Twenty lids a year are needed to close the front of a disinfecting robot's upper body, a smooth plastic moulding with a 140 mm hatch at y = −120 that must stay covered against spray and wiping. Measured from the floor under the drive axle (x across, y rearward, z up), the body's skin runs through plan sections at z = 800, 868, 880 and 945 mm, with fronts at y = −286, −203, −184 and −58 and half widths of 289, 277, 268 and 243; a control box stands behind y = 2, and a rubber strip fills the front seam, its top face rising forwards at 48° from y = −118, z = 713. Two M6 inserts sit in the skin at x = ±110, y = −46, with 2.6 mm of scatter in their distance, and the only load is a hand's push.

The lid is a thin skin over a curved body, wanted twenty times a year, so I vacuum-form it from 3 mm ABS over one plug and rout the edges. It follows the body's skin at 0.3 mm, which lets the body back it up against a hand's push, except over the 140 mm hatch, where the lid spans alone. Taken there as a flat 3 mm disc resting on the hatch's rim, it sees about 13 MPa under 100 N from a fist 50 mm across, against some 40 MPa at yield, and sinks by 4 mm at most, so it holds.

The rear edge stops at y = −4, 6 mm ahead of the control box. The lower edge lies along the top face of the seam strip. The sides end at x = ±236, but a narrow leg runs on down the seam at each side, out to ±262.

The inserts move with the moulding's shrinkage, so round holes won't do. I rout two slots of 9.6 × 6.6 mm along x. Each gives 1.5 mm either way, together 3 mm in the screws' distance, which covers the 2.6 mm of scatter. The slots are cut along the mean direction of the two screws, so that the washers lie nearly flat.

CAD program (build123d, mm):

```python
"""Tank lid."""

import math
from functools import cache
from build123d import *

SIDES = (-1, 1)
UP = (0, 0, 1)
LEFT = (1, 0, 0)
CUT = Mode.SUBTRACT
CLEAR = {3: 3.4, 4: 4.5, 5: 5.5, 6: 6.6, 8: 9.0}
UPPER = [
    (670, 0, -300, 626, 232, 268, 288, 18, 50, 20, 0),
    (670, 0, -330, 656, 262, 298, 318, 20, 80, 35, 14),
    (800, 0, -286, 650, 250, 289, 312, 24, 90, 35, 40),
    (868, 0, -203, 646, 240, 277, 305, 24, 90, 35, 14),
    (880, 0, -184, 620, 237, 268, 279, 24, 90, 35, 10),
    (945, 0, -58, 610, 230, 243, 266, 20, 80, 35, 30),
    (945, 0, 0, 566, 186, 197, 222, 14, 40, 20, 0),
]
RISE_FROM, RISE_TO = 200, 340
PANEL_WALL = 3
SEAT_CORNER = (-125, 706)
NOSE_SLOPE = 48
STRIP_THICK = 10
LID_HALF, LID_REAR, LID_GAP = 236, -4, 0.3
LID_LEG = [(LID_HALF, 16, 10), (262, 4, 0)]  # a narrow leg runs on down the seam at each side: x, height over the strip, radius
LID_SCREW, LID_SLOT = (110, -46), (CLEAR[6] + 3, CLEAR[6])  # slots under the washers take the scatter of the tank's shrinkage


def at(point, z=UP, x=None):
    return Location(Plane(origin=point, z_dir=z, x_dir=x))


def on_grid(pitches, centre=(0, 0)):
    return sorted({(centre[0] + i * pitches[0] / 2, centre[1] + j * pitches[1] / 2) for i in SIDES for j in SIDES})


def both_sides(half):
    return half + [(-x, *rest) for x, *rest in reversed(half)]


def block(x, y, z, mode=Mode.ADD):
    with Locations((min(x), min(y), min(z))):
        Box(abs(x[1] - x[0]), abs(y[1] - y[0]), abs(z[1] - z[0]), align=Align.MIN, mode=mode)


def slots(size, points, middle, mode=CUT):
    """Each points to the middle."""
    for x, y in points:
        with Locations((x, y)):
            SlotOverall(*size, rotation=math.degrees(math.atan2(y - middle[1], x - middle[0])), mode=mode)


def rounded(corners):
    """A face from (x, y, radius) corners."""
    with BuildSketch() as face:
        with BuildLine():
            Polyline(*[c[:2] for c in corners], close=True)
        make_face()
        for x, y, radius in corners:
            if radius:
                fillet(face.vertices().sort_by_distance((x, y, 0))[0], radius)
    return face.sketch


def plan_outline(front, rear, nose, waist, tail, bow, r_front, r_rear):
    """A bowed front, two crowned sides and a straight back, with rounded corners."""
    with BuildSketch() as outline:
        with BuildLine():
            ThreePointArc((-nose, front + bow), (0, front), (nose, front + bow))
            for side in SIDES:
                ThreePointArc((side * nose, front + bow), (side * waist, front + 0.4 * (rear - front)), (side * tail, rear))
            Line((-tail, rear), (tail, rear))
        make_face()
        fillet(outline.vertices().sort_by(Axis.Y)[:2], r_front)
        fillet(outline.vertices().sort_by(Axis.Y)[-2:], r_rear)
    return outline.wire()


@cache
def plan(z, rise, front, rear, *shape):
    """Points round one plan section, from the middle of its back."""
    outline = plan_outline(front, rear, *shape)
    bearing = lambda p: math.atan2(-p.X, (front + rear) / 2 - p.Y)
    edges = sorted(outline.edges(), key=lambda e: bearing(e @ 0.5 + Vector(0.01, 0)))
    points = sorted((e @ ((k + 0.5) / n) for e, n in zip(edges, (18, 6, 39, 12, 12, 12, 39, 6)) for k in range(n)), key=bearing)
    climb = lambda y: 0.5 - 0.5 * math.cos(math.pi * min(max((y - RISE_FROM) / (RISE_TO - RISE_FROM), 0), 1))
    return [Vector(p.X, p.Y, z + rise * climb(p.Y)) for p in points]


def hull(rows, inset=0):
    """A smooth closed body, lofted through plan sections and blended at each; inset gives the body that far inside it."""
    return lofted(tuple(rows), inset)


@cache
def lofted(rows, inset):
    rings = [plan(*row[:-1]) for row in rows]
    count, patch, knots = len(rings[0]), 12, [0]
    for a, b in zip(rings[2], rings[2][1:] + rings[2][:1]):
        knots.append(knots[-1] + (b - a).length)

    def section(points, ups):
        rounds = [(points[(i + 1) % count] - p).normalized() + (p - points[i - 1]).normalized() for i, p in enumerate(points)]
        moved = [p + way.cross(up).normalized() * inset for p, way, up in zip(points, rounds, ups)]
        moved += moved[:1]
        ways = [(moved[i % count + 1] - moved[i % count - 1 if i % count else -2]) / (2 * (knots[i % count + 1] - knots[i % count])) for i in range(0, count + 1, patch)]
        return Wire([Edge.make_spline(moved[i:i + patch + 1], ways[k:k + 2], parameters=knots[i:i + patch + 1], scale=False) for k, i in enumerate(range(0, count, patch))])

    def toward(ring, other, blend):
        return [p + (q - p) * (blend / math.hypot((q - p).length, 2.2 * blend)) for p, q in zip(ring, other)]

    faces, last = [], None
    for below, ring, above, row in zip(rings, rings[1:], rings[2:], rows[1:]):
        corners = list(zip(toward(ring, below, row[-1]), ring, toward(ring, above, row[-1])))
        blend = [section([a * (1 - t) ** 2 + p * 2 * t * (1 - t) + b * t * t for a, p, b in corners],
                         [(p - a) * (1 - t) + (b - p) * t for a, p, b in corners]) for t in (0, 0.25, 0.5, 0.75, 1)]
        faces += Shell.make_loft([last, blend[0]], ruled=True).faces() if last else [Face(blend[0])]
        faces += Shell.make_loft(blend).faces()
        last = blend[-1]
    return Solid(Shell([*faces, Face(last)])).fix()


@cache
def spot(rows, start, way):
    """Where a line from inside leaves a sculpted body: a place whose z is the outward normal."""
    line = Axis(start, way)
    point, normal = max((hit for face in hull(rows).faces() for hit in face.find_intersection_points(line)), key=lambda hit: hit[0].dot(line.direction))
    return at(point, normal * math.copysign(1, normal.dot(line.direction)))


NOSE_PLANE = Plane((0, *SEAT_CORNER), LEFT, (0, math.sin(math.radians(NOSE_SLOPE)), math.cos(math.radians(NOSE_SLOPE))))


def lid_screw_places():
    return [spot(tuple(UPPER), (s * LID_SCREW[0], LID_SCREW[1], 850), UP) for s in SIDES]


def lid_slot_plane():
    """Through both of the lid's screws, and square to them."""
    right, left = lid_screw_places()
    return Plane((right.position + left.position) / 2, LEFT, right.z_axis.direction + left.z_axis.direction)


def lid_slots():
    with BuildSketch(lid_slot_plane()) as outlines:
        slots(LID_SLOT, on_grid((2 * LID_SCREW[0], 0)), (0, 0), Mode.ADD)
    return outlines.sketch


with BuildPart() as lid:
    add(hull(UPPER, -LID_GAP - PANEL_WALL))
    add(hull(UPPER, -LID_GAP), mode=CUT)
    block((-400, 400), (-400, LID_REAR), (760, 1000), Mode.INTERSECT)
    seam = Plane(NOSE_PLANE.from_local_coords((0, 0, STRIP_THICK)), LEFT, -NOSE_PLANE.y_dir)
    extrude(seam * rounded(both_sides([(LID_HALF, 400, 0), *LID_LEG, (LID_LEG[1][0], 0, 0)])), 400, both=True, mode=Mode.INTERSECT)
    extrude(lid_slots(), 2 * PANEL_WALL, both=True, mode=CUT)

result = lid.part
```
